- Last piece of a robot joint's drive: it joins the gear to the next link and closes the grease room round the motor shaft.
- Datum: the face that meets the link, z into the drive.
- Link: bore 86 mm, at least 9 deep; twelve M4 screws on a 102 mm circle, every 30° from 15°, run through this piece. It is clocked by a 3 mm dowel at radius 47.5, 8°.
- Gear: flange 110 mm across with an 89 mm bore, from z = 5. Behind it, a bearing ring has M2.5 threads on a 101 mm circle at 60°, 150°, 240° and 330°.
- Motor shaft: nose 35 mm across, ending at z = 9.5, 3,000 rpm; its seal is 35 x 42 x 4.
- Cable tube: pressed in, 31.06 mm, with a head 33.4 mm across and 1.2 thick.
- Peak torque 217 N m.
- 1,200 a year, two in each arm.

This piece is a stack of round seats that must share one axis, so I turn it from 6061-T6 bar and then drill it. A spigot on each side, 4 mm long into the link and 1.5 mm into the gear, does the centring.

The rim is 5 mm thick. The twelve M4 screws clamp it between gear and link, so the torque passes by friction. Four M2.5 screws hold it to the bearing ring before the link is there. Their heads must not touch the link, so they sit in counterbores 2.7 mm deep, which leave 2.3 mm underneath.

In the middle, a hub with a 2 mm wall rises to z = 13 and holds the seal over the shaft's nose. The floor of the seat is at z = 9; inside it a relief 37 mm across goes down to z = 8 and stays 1.5 mm clear of the shaft's end. The 31 mm bore grips the tube by 0.06 mm, and a shallow recess on the link side takes its head flush with the spigot's end. The dowel is pressed into a 2.98 mm hole.

CAD program (CadQuery, mm):

```python
"""Shoulder output flange."""

import math
import cadquery as cq

LEAD_IN = 0.5
PLAY = 0.03  # off each spigot
GRIP = 0.02  # of pressed pins and the wave generator; most bearing seats take half
SPIGOT = 4  # it centres a link before the dowel enters
DOWEL = 3  # ISO 2338
DOWEL_SEAT = DOWEL - GRIP
FLANGE_SCREW = 2.5
FLANGE_SINK = 2.7
FLANGE_SINK_D = 5.3
HUB_WALL = 2
SEAL_WIDTH = 4
TUBE_HEAD = 1.2
CLEAR = {2.5: 2.9, 4: 4.5}

pilot_d = 86  # bore of the branch
link_circle = 97
count = 12  # screws at each face
screw = 4
circle = 102  # output screws and cap screws
clock = 15  # first output screw on the next link
output = 5  # thickness of the output flange
gear_d = 110
roller_circle = 88
nose = (35, 42)  # of the motor shaft, and the outside of its seal
tube_d = 30

step = 360 / count
boss_z = output + 2 * SEAL_WIDTH
dowel_r, dowel_angle = link_circle / 2 - 1, math.radians(step / 4 + 0.5)
dowel_at = (dowel_r * math.cos(dowel_angle), dowel_r * math.sin(dowel_angle))
hat_bore = roller_circle + 1
tube_seat = tube_d + 1


def chamfered(section):
    """The corners (r, z) of a section; a third number chamfers that corner."""
    corners = []
    for k, (r, z, *size) in enumerate(section):
        for other in (section[k - 1], section[(k + 1) % len(section)]) if size else ():
            share = size[0] / math.dist((r, z), other[:2])
            corners.append((r + (other[0] - r) * share, z + (other[1] - z) * share))
        if not size:
            corners.append((r, z))
    return corners


pilot, hat, seat, rim = (pilot_d - PLAY) / 2, (hat_bore - PLAY) / 2, tube_seat / 2, gear_d / 2
seal, relief, floor = nose[1] / 2, nose[0] / 2 + 1, boss_z - SEAL_WIDTH
output_flange_section = [
    (seat + 1.6, -SPIGOT), (pilot, -SPIGOT, LEAD_IN), (pilot, 0), (rim, 0, 0.3), (rim, output, 0.3), (hat, output), (hat, output + 1.5, LEAD_IN),
    (seal + HUB_WALL, output + 1.5), (seal + HUB_WALL, boss_z, 0.3), (seal, boss_z, LEAD_IN), (seal, floor), (relief, floor), (relief, floor - 1),
    (seat, floor - 1), (seat, TUBE_HEAD - SPIGOT, 0.3), (seat + 1.6, TUBE_HEAD - SPIGOT)]

flange = (
    cq.Workplane("XZ")
    .polyline(chamfered(output_flange_section))
    .close()
    .revolve(360, (0, 0, 0), (0, 1, 0))
)

flange_angle = clock + 1.5 * step
flange = (
    flange.copyWorkplane(cq.Workplane("XY", origin=(0, 0, output)))
    .polarArray(circle / 2, clock, 360, count)
    .hole(CLEAR[screw])
    .polarArray((circle - 1) / 2, flange_angle, 360, 4)
    .hole(CLEAR[FLANGE_SCREW])
    .pushPoints([dowel_at])
    .hole(DOWEL_SEAT)
)

result = (
    flange.copyWorkplane(cq.Workplane("XY"))
    .polarArray((circle - 1) / 2, flange_angle, 360, 4)
    .circle(FLANGE_SINK_D / 2)
    .cutBlind(FLANGE_SINK)
)
```
